Belt drag pushes a plastic wear strip along the top of a conveyor beam, and something at each end of the beam must keep it there. The beam's end is 80 mm wide and 40 mm high, with two M8 threads at mid-height, 20 mm either side of the middle. The strip's ribs lie in two slots in the beam's top, above those threads, and reach 7 mm down from the top face; they push with 90 N. The belt passes 22 mm above and 22 mm below the beam's mid-height. A turning pulley comes within 9 mm of the beam's end, and side plates stand flush with the beam's flanks. This makes 160 a year.

With 9 mm to the pulley, the stop has to be thin and its screws low. It is a flat plate of 2.5 mm zinc-plated S235, laser-cut, with no bend. Under M8 button heads of 4.4 mm the stack is 6.9 mm, which leaves 2.1 mm; the 8 mm head of a cap screw would touch the pulley.

At 38 mm high, the plate ends 1 mm below the beam's top and 3 mm short of the belt, above and below. It still covers nearly 6 mm of the ribs' depth, which is enough for 90 N. A width of 72 mm spans both slots and stays 4 mm inside each side plate.

Two 9 mm holes match the beam's threads. The plate is symmetrical, so it fits either end and either way up.

The model, in CadQuery:

```python
"""Strip stop."""

import cadquery as cq

GRID = 40
CLEAR_M8 = 9
STOP_W, STOP_H, STOP_T, STOP_R = 72, 38, 2.5, 2  # a plate on each end of a beam holds the slide strip against the belt's drag, either way


plate = (
    cq.Workplane("XY")
    .box(STOP_W, STOP_H, STOP_T, centered=(True, True, False))
    .edges("|Z")
    .fillet(STOP_R)
    .faces(">Z")
    .workplane(origin=(0, 0, STOP_T))
    .rarray(GRID, GRID, 2, 1)
    .hole(CLEAR_M8)
)

result = plate
```
